Rear half of a toy robot's left shoulder housing; it traps the arm's joint. In mm: x from the robot's middle, z above the floor, seam at y 0. Shield-shaped, within x 40 to 115, z 225 to 342.

- Shoulder axis: through (85, 258.8), pointing out and 14.5° down. Inward from there: the cap of a 48 mm ball centred at 11.9; a notched wheel, radius 16.2, lug radius 20.5, from 6.3 to 15.1; a 12 mm journal to 18.5.
- Detent: slides above the axis at depth 9.1, on a 1.7 mm groove starting 2.95 behind the seam; its spring ends 37 from the axis.
- Torso: 1.9 mm wall at x 46.8, leaning 7.4°, with an opening 20.3 high at z 258, reaching 9.15 behind the seam.
- Front half: 5.2 mm bosses end 11, 8 and 20 ahead of the seam at (79, 321), (60.3, 239.5), (62.5, 296). Its pocket for the detent's spring rises 4.6 behind the seam, from 35 to 38.6 above the axis, with 6 free between its cheeks.

A 20 N push acts 165 mm from the shoulder. 100,000 a year.

The push makes 3.3 N m at the shoulder. Taken sideways, it tilts the notched wheel against whatever carries the journal: about 3.3 / 0.016 = 206 N at the wheel's edge. That decides the inside.

The shell is ABS, 1.9 mm thick, moulded front to back. Half a socket holds the ball with 0.15 mm of clearance. Behind the wheel a 1.4 mm rib has half a 12.3 mm hole for the journal. Alone it would bend under the wheel, so two braces run from it to the inner wall, one above the axis and one below, with a free way between them for the wires that only the mirrored right shoulder carries.

Another 1.4 mm rib fits the detent's groove and guides it. Toward the torso, half a rectangular neck with a flange behind the wall keys the housing, so it can neither turn nor pull out. Three screw wells reach forward over the front half's bosses, so all heads face the back. Two ribs steady the longest one.

CAD program (CadQuery, mm):

```python
"""Left armour back."""

import math
import cadquery as cq

WALL, RIB, GAP = 1.9, 1.4, 0.15
DRAFT, CORE_DRAFT, SKIN_DRAFT, END_DRAFT = 0.9, 0.55, 3, 1  # round pins, flat cores, and a loft's sides and ends
CLEAR_HOLE, BOSS_D = 2.9, 5.2
WELL_D, WELL_POST, WELL_FLOOR, WELL_SOCKET = 5.6, 8.2, 1.8, 1
FAIRING = 40  # passes that draw a loft to its sections
SHOULDER_SEAT, SEAT_LEAN = (46.3, 262), 7.4
ARMOUR_NECK = (10, 9)
ARMOUR_NECK_Z = 258
ARMOUR_FOOT, ARMOUR_LEAN = (50, 229), 14.5
ARMOUR_ROWS = [(-23, 14, 85, 25, 50), (-9, 4, 105, 35.5, 52), (-3, 1.5, 112, 39, 52), (2, 1.5, 113, 40, 52), (14, 6.5, 109.5, 39.5, 52), (27, 14, 102, 32.5, 54), (39, 30, 89, 23, 58)]
ARMOUR_CHEEK, ARMOUR_BAND, BAND_HEIGHT, BAND_START = [(51.2, 220), (55, 345)], (-3.8, 0.8), 0.8, 11
ARMOUR_BOSS = [(GAP, 26, 35, 18), (17, 25, 55, 31)]  # out from the torso, reach below and above SHOULDER_SEAT, half depth
ARMOUR_SCREWS = [(79, 321, 11), (60.3, 239.5, 8), (62.5, 296, 20)]
SHOULDER, FACE_LEAN, RING = (85, 258.8), 25, (20.7, 26, 1.8)  # the axis stands square to the rim, and meets the outer face here
JOURNAL_END_D = 12
JOURNAL_L = 18.5
NOTCH_R = 16
LUG_R = 20.5
WHEEL_DEPTH, LUG_T, NOTCH_W = 15.1, 3.2, 5.6
DETENT_DEPTH, DETENT_BACK, DETENT_GUIDE = WHEEL_DEPTH - LUG_T - NOTCH_W / 2, 25, 3.1
BRACES, BRACE_DEPTH = [(13, 13), (-13, -22.5)], 45  # heights above the axis, at the bearing's rib and at this depth; the way between the two stays free
BALL_R = 24
BALL_SINK = 11.9
BALL_BACK = (6.8, 4.8)  # its depth in the middle and at the rim
SPRINGS = {"detent": (0.7, 5.5, 8, 16.5, 12)}
FRONT = cq.Plane.named("XZ")  # outlines as (x, z); heights run forward


def slope(degrees):
    return math.tan(math.radians(degrees))


def polar(radius, degrees):
    return radius * math.cos(math.radians(degrees)), radius * math.sin(math.radians(degrees))


def oblong(u0, u1, v0, v1):
    return [(u0, v0), (u1, v0), (u1, v1), (u0, v1)]


def slot(a, b, width):
    a, b = cq.Vector(*a), cq.Vector(*b)
    n = (b - a).normalized().cross(cq.Vector(0, 0, 1)) * (width / 2)
    return [(p.x, p.y) for p in (a + n, b + n, b - n, a - n)]


def inset(points, by):
    """The outline moved inward."""
    p = [cq.Vector(*q) for q in points]
    turn = math.copysign(1, sum(a.cross(b).z for a, b in zip(p, p[1:] + p[:1])))
    out = []
    for k in range(len(p)):
        a, b = (p[k] - p[k - 1]).normalized(), (p[(k + 1) % len(p)] - p[k]).normalized()
        moved = p[k] + cq.Vector(-a.y - b.y, a.x + b.x) * (turn * by / (1 + a.dot(b)))
        out.append((moved.x, moved.y))
    return out


def prism(plane, points, h0, h1, draft):
    """The outline is true at height h0 and narrows toward h1; with a negative draft it widens."""
    low = [plane.toWorldCoords((u, v, h0)) for u, v in points]
    high = [plane.toWorldCoords((u, v, h1)) for u, v in inset(points, abs(h1 - h0) * slope(draft))]
    loops = [low, high, *zip(low, low[1:] + low[:1], high[1:] + high[:1], high)]
    faces = [cq.Face.makeFromWires(cq.Wire.makePolygon(list(loop), close=True)) for loop in loops]
    return cq.Workplane(obj=cq.Solid.makeSolid(cq.Shell.makeShell(faces)))


def profile_plane(at):
    """The plane of the points (r, z) that are revolved about the z of at."""
    return cq.Plane(at.origin, at.xDir, -at.yDir)


def between(rows, v):
    """The row at v, on curves that pass through the given rows and never overshoot them."""
    k = min(max(sum(r[0] <= v for r in rows) - 1, 0), len(rows) - 2)
    step = rows[k + 1][0] - rows[k][0]
    t = min(max((v - rows[k][0]) / step, 0), 1)
    out = [v]
    for i in range(1, len(rows[0])):
        p, q, r = ((rows[j + 1][i] - rows[j][i]) / (rows[j + 1][0] - rows[j][0]) for j in (max(k - 1, 0), k, min(k + 1, len(rows) - 2)))
        m0, m1 = (2 * a * q / (a + q) if a * q > 0 else 0 for a in (p, r))
        out.append((1 + 2 * t) * (1 - t) ** 2 * rows[k][i] + t * t * (3 - 2 * t) * rows[k + 1][i] + step * t * (1 - t) * ((1 - t) * m0 - t * m1))
    return out


def arch(plane, a, b, high, crown, full, drop=0, tilt=0):
    """Half a section, from rim point a over a crown to rim point b. full: 0.55 is an ellipse, 1 nearly square."""
    a, b = (plane.toWorldCoords((*p, -drop)) for p in (a, b))
    up = (plane.zDir + plane.yDir * tilt) * (high + drop)
    foot = a + (b - a) * crown
    first, second = (
        [p, p + up * k + (foot - p).normalized() * min(k * high * slope(SKIN_DRAFT), 0.25 * (foot - p).Length), foot + up + (p - foot) * k]
        for p, k in zip((a, b), full)
    )
    return [*first, foot + up, *reversed(second)]


def on_curve(poles, t):
    """The point at t of a Bezier curve."""
    n = len(poles) - 1
    return sum((p * (math.comb(n, j) * t**j * (1 - t) ** (n - j)) for j, p in enumerate(poles)), cq.Vector(0, 0, 0))


def faired(values):
    """The poles of a smooth curve through evenly spaced values."""
    n, poles = len(values) - 1, values
    for _ in range(FAIRING):
        last = poles
        poles = [last[i] + values[i] - on_curve(last, i / n) for i in range(n + 1)]
    return poles


def lofted(arches, sections):
    """A half body lofted through arches, with a flat seam."""
    rails = [faired(list(values)) for values in zip(*arches)]
    wires = []
    for i in range(sections):
        p = [on_curve(rail, i / (sections - 1)) for rail in rails]
        wires.append(cq.Wire.assembleEdges([cq.Edge.makeBezier(p[:4]), cq.Edge.makeBezier(p[3:]), cq.Edge.makeLine(p[6], p[0])]))
    loft = cq.Workplane(obj=cq.Solid.makeLoft(wires))
    seam = cq.Face.makeFromWires(loft.faces(">Y").val().outerWire())
    return cq.Workplane(obj=cq.Solid.makeSolid(cq.Shell.makeShell([*loft.faces("not >Y").vals(), seam])))


def half_body(plane, rows, wall=0, closed=(True, True), count=17, sections=33):
    """The front half of a smooth body on a parting plane. A row: v, u0, u1, height, u of the crown, fullness at u0, fullness at u1.
    With a wall it is the room inside; a negative wall grows the body."""
    v0, v1 = (row[0] + way * (wall if shut else -(wall > 0)) for row, way, shut in zip((rows[0], rows[-1]), (1, -1), closed))
    least, most = (min, max) if wall >= 0 else (max, min)
    fine = []
    for k in range(121):
        v = v0 + (v1 - v0) * k / 120
        near = [(between(rows, v + abs(wall) * math.sin(t)), wall * math.cos(t)) for t in (j * math.pi / 16 for j in range(-7, 8))]
        fine.append((v, most(r[1] + w for r, w in near), least(r[2] - w for r, w in near), least(r[3] - w for r, w in near), *between(rows, v)[4:]))
    run = [0]
    for a, b in zip(fine, fine[1:]):
        run.append(run[-1] + math.hypot(b[0] - a[0], (b[1] - a[1]) / 1.5, (b[2] - a[2]) / 1.5))
    along = [(s, *row) for s, row in zip(run, fine)]
    arches = []
    for k in range(count):
        v, u0, u1, height, crown, *full = between(along, run[-1] * k / (count - 1))[1:]
        tilt = slope(END_DRAFT) * (v0 + v1 - 2 * v) / (v1 - v0)
        arches.append(arch(plane, (u0, v), (u1, v), height, (crown - u0) / (u1 - u0), full, 0.5 * (wall > 0), tilt))
    return lofted(arches, sections)


def screw_post(x, z, seat, length):
    """A post that widens backward from the screw's socket."""
    start = cq.Vector(x, -seat - WELL_SOCKET, z)
    return cq.Workplane(obj=cq.Solid.makeCone(WELL_POST / 2, WELL_POST / 2 + length * slope(DRAFT), length, start, cq.Vector(0, 1, 0)))


def screw_well(x, z, seat):
    socket, mouth = BOSS_D / 2 + 0.1, WELL_D / 2 + 90 * slope(DRAFT)
    well = [(0, -2), (socket + 0.3, -2), (socket, 0), (CLEAR_HOLE / 2, 0), (CLEAR_HOLE / 2, WELL_FLOOR), (WELL_D / 2, WELL_FLOOR), (mouth, 90 + WELL_FLOOR), (0, 90 + WELL_FLOOR)]
    return cq.Workplane("XY", origin=(x, -seat, z)).polyline(well).close().revolve(360, (0, 0), (0, 1))


def rib(plane, a, b, top=-1):
    """A rib from a to b that rises from the shell's wall to the height top behind the seam."""
    return prism(plane, slot(a, b, RIB), -top, -60, -CORE_DRAFT)


def on_seat(z, out=0):
    """A point of the face on which the shoulder armour sits."""
    return SHOULDER_SEAT[0] + out - (z - SHOULDER_SEAT[1]) * slope(SEAT_LEAN), z


def neck(half, v0, v1, h0, h1, draft):
    """A rectangular block through the torso's wall, from v0 to v1 inward."""
    return prism(FRONT, [on_seat(ARMOUR_NECK_Z + u, -v) for u, v in oblong(-half, half, v0, v1)], h0, h1, draft)


def leaning(at, lean):
    """A plane on the seam, with u downward and v outward; its top leans outward."""
    up, out = polar(1, lean)
    return cq.Plane((at[0], 0, at[1]), (-out, 0, -up), (0, -1, 0))


DETENT_SEAT = DETENT_BACK + SPRINGS["detent"][-1]
RIM, SEAT = leaning(ARMOUR_FOOT, ARMOUR_LEAN), leaning(SHOULDER_SEAT, -SEAT_LEAN)
INWARD, FACE = (leaning(SHOULDER, lean + 180) for lean in (ARMOUR_LEAN, FACE_LEAN))  # u upward, v inward
SOCKET = cq.Plane(INWARD.origin, INWARD.xDir, -INWARD.yDir)  # z out along the shoulder's axis, y forward
RING_AT = cq.Plane(
    SOCKET.origin - SOCKET.zDir * BALL_SINK - FACE.yDir * polar(BALL_SINK, FACE_LEAN - ARMOUR_LEAN)[0],
    FACE.xDir,
    -FACE.yDir,
)


def lens(wall=0):
    return half_body(RIM, [(v, -top, -foot, deep, -crown, 0.52, 0.58) for v, foot, top, deep, crown in ARMOUR_ROWS], wall)


def ball(grow, deeper):
    """The shoulder's ball, cut off behind in a flat cone."""
    r, (middle, rim) = BALL_R + grow, (depth + grow + deeper for depth in BALL_BACK)
    start = math.degrees(math.asin((BALL_SINK - rim) / r))
    first, second = ((u, v - BALL_SINK) for u, v in (polar(r, start), polar(r, 45)))
    return (
        cq.Workplane(profile_plane(SOCKET))
        .moveTo(0, -middle)
        .lineTo(*first)
        .threePointArc(second, (0, r - BALL_SINK))
        .close()
        .revolve(360, (0, 0), (0, 1))
    )


def socket_hole():
    """The ball runs in it, and can't pass outward."""
    return ball(GAP, 1.5).union(cq.Workplane(RING_AT).workplane(offset=-1).circle(RING[0]).extrude(7))


def armour_form(wall=0):
    """The skin of the front half, or with a wall its room."""
    face = prism(FACE, oblong(-60, 90, -40, wall), -1, 50, -1)
    cheek = prism(FRONT, inset([*ARMOUR_CHEEK, *((20, z) for _, z in ARMOUR_CHEEK[::-1])], -wall), -1, 50, -1)
    boss_rows = [(v, -above, below, deep, (below - above) / 2, 0.55, 0.55) for v, below, above, deep in ARMOUR_BOSS]
    boss = half_body(SEAT, boss_rows, wall, closed=(True, False), count=2, sections=2)
    body = lens(wall)
    if not wall:
        body = body.union(lens(-BAND_HEIGHT).intersect(prism(RIM, oblong(-130, -BAND_START, *ARMOUR_BAND), 0, 50, 1)))
    form = body.cut(face).cut(cheek).union(boss)
    half, depth = ARMOUR_NECK
    if wall:
        return form.union(neck(half - wall - 0.3, -WALL - 1, 2 * WALL + 1, -0.5, depth - wall, 3))
    inner, outer, high = RING
    ring = (
        cq.Workplane(profile_plane(RING_AT))
        .polyline([(0, -1.2), (outer + 0.3, -1.2), (outer - 0.8, high - 0.3), (inner - 1, high), (0, high)])
        .close()
        .revolve(180, (0, 0), (0, 1))
    )
    return (
        form.union(neck(half, -1.2, WALL + 1, 0, depth, 3))
        .union(neck(half + 2.5, WALL + 0.15, 2 * WALL + 0.15, 0, depth + 2.5, 1))
        .union(ring)
    )


def armour_back():
    """Inside are the journal's second bearing, braced to the inner wall against the notched wheel's thrust, and the detent's guide."""
    bearing = WHEEL_DEPTH + 0.4
    ribs = [rib(INWARD, (1 - LUG_R, bearing + RIB / 2), (LUG_R + 1, bearing + RIB / 2)), rib(INWARD, (NOTCH_R + 2, DETENT_DEPTH), (DETENT_SEAT - RIB / 2, DETENT_DEPTH), DETENT_GUIDE)]
    ribs += [rib(INWARD, (start, bearing + RIB / 2), (end, BRACE_DEPTH), 1) for start, end in BRACES]
    x, z, _ = ARMOUR_SCREWS[-1]
    ribs += [rib(FRONT, (x, z), end, 1) for end in ((x - 12, z), (x, z + 45))]
    posts = [screw_post(x, z, seat, seat + WELL_SOCKET + 70) for x, z, seat in ARMOUR_SCREWS]

    room = armour_form(WALL).mirror("XZ")
    for solid in ribs + posts:
        room = room.cut(solid)
    shell = armour_form().mirror("XZ").cut(room)
    for x, z, seat in ARMOUR_SCREWS:
        shell = shell.union(screw_post(x, z, seat, seat + WELL_SOCKET))
    shell = shell.cut(socket_hole())
    journal = cq.Workplane(SOCKET).workplane(offset=-JOURNAL_L).circle(JOURNAL_END_D / 2 + GAP).extrude(JOURNAL_L + 1 - WHEEL_DEPTH)
    shell = shell.cut(journal)
    for screw in ARMOUR_SCREWS:
        shell = shell.cut(screw_well(*screw))
    return shell


result = armour_back()
```
